Trays slide into a steam steriliser on pairs of rails, and 1,600 rails are wanted a year. Each is welded to two cross frames 3 mm thick, whose front faces lie 12 and 442 mm behind the rail's front end, and must carry and guide one side of a tray 495 mm long, whose edge rises 25 mm. On the lower level the tray is 280 mm wide and the frames' notches leave 285 mm between the rails' outer faces; half of a 100 N load comes on each rail, wherever the tray has been drawn to, in wet steam at up to 137 °C, and hands and cloths pass along it during cleaning.

The rail has to carry downward and guide sideways, which an angle does with one bend. I fold it from 1.5 mm 316 sheet, 465 mm long, with a ledge 32 mm wide under the tray and an upstand of 16 mm beside it. Between the lower pair's upstands 285 - 3 = 282 mm remain, so a 280 mm tray has 1 mm of play on each side and cannot drop off a ledge.

The upstand also gives the stiffness. With all 50 N in the middle of a 430 mm span, the moment is 50 × 430 / 4 = 5.4 N m. The angle's section modulus is about 106 mm³, which gives 51 MPa, or about 60 with the sideways bending that an angle adds. The rail sags by about 0.5 mm.

It sticks out 12 mm ahead of the front frame, so the tray finds the ledge before it can meet the frame. The rack is polished after welding, which takes the edges off for cleaning hands.

The part in CadQuery (millimetres):

```python
"""Rack rail."""

import cadquery as cq

RAIL_L = 465
RAIL_T = 1.5

length = RAIL_L
width = 32
t = RAIL_T
front = 16

result = (
    cq.Workplane("YZ")
    .moveTo(width, 0)
    .lineTo(2 * t, 0)
    .tangentArcPoint((0, 2 * t), relative=False)
    .lineTo(0, front)
    .lineTo(t, front)
    .lineTo(t, 2 * t)
    .tangentArcPoint((2 * t, t), relative=False)
    .lineTo(width, t)
    .close()
    .extrude(length)
)
```
